A screwdriving unit of up to 5 kg rides on a vertical rail. This part joins the unit's shelf to the rail's block. A belt-driven pusher above lifts it, and it may float 10 mm up against a spring.

Datum: x from the rail's middle, z up from the shelf's top face, depth forward from the block's face.

- Block: M4 threads, 26 × 26 mm, centred at x 0, z 110.
- Shelf: 52 mm wide about x 18; three 5.5 mm holes at 12 mm pitch and two 4 mm dowel holes 42 mm apart, all 5 mm forward.
- Pusher: underside at z 164; it must touch this part after 10 mm of float.
- A 6 mm shoulder screw, M5 thread, at x 32, 5 mm forward, guides a spring 9 mm across and 40 mm long under the pusher.
- Depth stop: a bolt at x −17, 5 mm forward, tip at z −15. It must stop the part after 100 mm.
- An arm below occupies x under −10.5, from z −25 down.
- The unit's weight acts 85 mm in front of the part's middle.

Each neighbour asks for a face at its own height, and all lie in one plane, so the part is a stepped plate, 10 mm thick, milled from 6061-T6.

The lower part is 52 mm wide, like the shelf, and passes 2.5 mm beside the fixed arm. Above z 85 it widens to the left; that shoulder is 100 mm above the bolt's tip and stops the travel. On the right a step at z 124 seats the spring with its 40 mm of room. The top edge, at z 154, meets the pusher after 10 mm.

The unit's 49 N at 85 mm gives 4.2 N m. Over a 52 × 10 mm section that is 5 MPa: strength is ample, but the plate tilts about 1.4 mrad, which has to be taught out. Threads in its edges leave 2.5 mm of wall beside M5. Two pressed dowels locate the shelf. The inside corners have 5.5 mm radii for the cutter.

The model, in FreeCAD:

```python
"""Tool plate. Here the rail's middle lies at x = -18, the block's face at y = -27 and the shelf's top face at z = 25; forward is -y."""

import FreeCAD as App
import Part
from FreeCAD import Vector

UP = Vector(0, 0, 1)
DOWN = Vector(0, 0, -1)
FRONT = Vector(0, -1, 0)
BACK = Vector(0, 1, 0)


def both(*sizes, about=0):
    return [about + side * size for size in sizes for side in (-1, 1)]


def grid(firsts, seconds):
    return [(a, b) for a in firsts for b in seconds]


PITCH = {3: 0.5, 4: 0.7, 5: 0.8, 6: 1, 8: 1.25}
CLEARANCE = {3: 3.4, 4: 4.5, 5: 5.5, 6: 6.6, 8: 9}
LEAD_IN = 0.3
TIGHT = -0.02
DRILL_POINT = 0.3  # height of a 118 degree point, in diameters
RIDE = 27
RAILS = {  # rail: width, height, hole pitch, screw, counterbore depth; block: top, gap, width, length, steel length, holes along, across, thread depth
    20: ((20, 17.5, 60, 5, 8.5), (30, 4.6, 44, 77.5, 50.5, 36, 32, 6)),
    15: ((15, 15, 60, 4, 5.3), (28, 4.3, 34, 61.4, 39.4, 26, 26, 5)),
    9: ((9, 6.5, 20, 3, 3.5), (10, 2, 20, 28.9, 18.9, 10, 15, 3)),
}
CARRIAGE_T = 10
HEAD_Z = 451
Z_RAIL_X = -18
PUSHER_X = (-40, 32)
PUSHER_Z = (189, 239)
TOOL_BLOCK, TOOL_HALF, TOOL_SHOULDER, FLOAT = 135, 26, 110, 10
FLOAT_POST, SPRING_SEAT = [(14, -32)], 149
TOOL_Z = 476
SHELF_SCREW_X = (-12, 0, 12)
SHELF_DOWEL_X = both(21)


def spots(face, level, pattern):
    """Places on the face that looks that way and lies at that level; the pattern gives the other two coordinates, in the order x, y, z."""
    axis = [abs(c) for c in face].index(1)
    return [(Vector(*p[:axis], level, *p[axis:]), face) for p in pattern]


def shifted(pattern, first=0, second=0):
    return [(a + first, b + second) for a, b in pattern]


def holes(places, d, depth):
    return [Part.makeCylinder(d / 2, depth, p, -face) for p, face in places]


def cones(places, d, depth, under=0):
    return [Part.makeCone(d / 2, 0, depth, p - face * under, -face) for p, face in places]


def tapped(places, m, depth):
    """Blind threads, drilled three pitches deeper."""
    core, drilled = round(m - PITCH[m], 1), depth + 3 * PITCH[m]
    return (
        holes(places, m, depth)
        + holes(places, core, drilled)
        + cones(places, core, DRILL_POINT * core, drilled)
    )


def seats(places, d, depth):
    """Bores and dowel holes with a lead-in."""
    lead_ins = [Part.makeCone(d / 2 + LEAD_IN, d / 2, LEAD_IN, p, -face) for p, face in places]
    return holes(places, d, depth) + lead_ins


def blind_seats(places, d, depth, further=2):
    """Holes for pressed dowels, reamed to that depth and drilled a little further."""
    return (
        seats(places, d + TIGHT, depth)
        + holes(places, d - 0.2, depth + further)
        + cones(places, d - 0.2, DRILL_POINT * (d - 0.2), depth + further)
    )


def block_holes(size):
    """The carriage block's holes: across the rail, along it."""
    along, across = RAILS[size][1][5:7]
    return grid(both(across / 2), both(along / 2))


low, top, left, step = TOOL_Z - HEAD_Z, PUSHER_Z[0] - FLOAT, PUSHER_X[0], 2
middle = -RIDE - CARRIAGE_T / 2

nooks = [(step, SPRING_SEAT), (-TOOL_HALF, TOOL_SHOULDER)]
outline = [(-TOOL_HALF, low), (TOOL_HALF, low), (TOOL_HALF, SPRING_SEAT), nooks[0], (step, top), (left, top), (left, TOOL_SHOULDER), nooks[1]]
points = [Vector(x, -RIDE, z) for x, z in outline]
plate = Part.Face(Part.makePolygon(points + points[:1])).extrude(FRONT * CARRIAGE_T)

nook_middles = [Vector(x, middle, z) for x, z in nooks]
nook_edges = [e for e in plate.Edges if any(e.CenterOfMass.distanceToPoint(p) < 0.01 for p in nook_middles)]
plate = plate.makeFillet(5.5, nook_edges)

plate = plate.cut(holes(spots(BACK, -RIDE, shifted(block_holes(15), Z_RAIL_X, TOOL_BLOCK)), CLEARANCE[4], CARRIAGE_T))
plate = plate.cut(tapped(spots(UP, SPRING_SEAT, FLOAT_POST) + spots(DOWN, low, grid(SHELF_SCREW_X, [middle])), 5, 12))
plate = plate.cut(blind_seats(spots(DOWN, low, grid(SHELF_DOWEL_X, [middle])), 4, 8))

result = plate.removeSplitter()
Part.show(result)
```
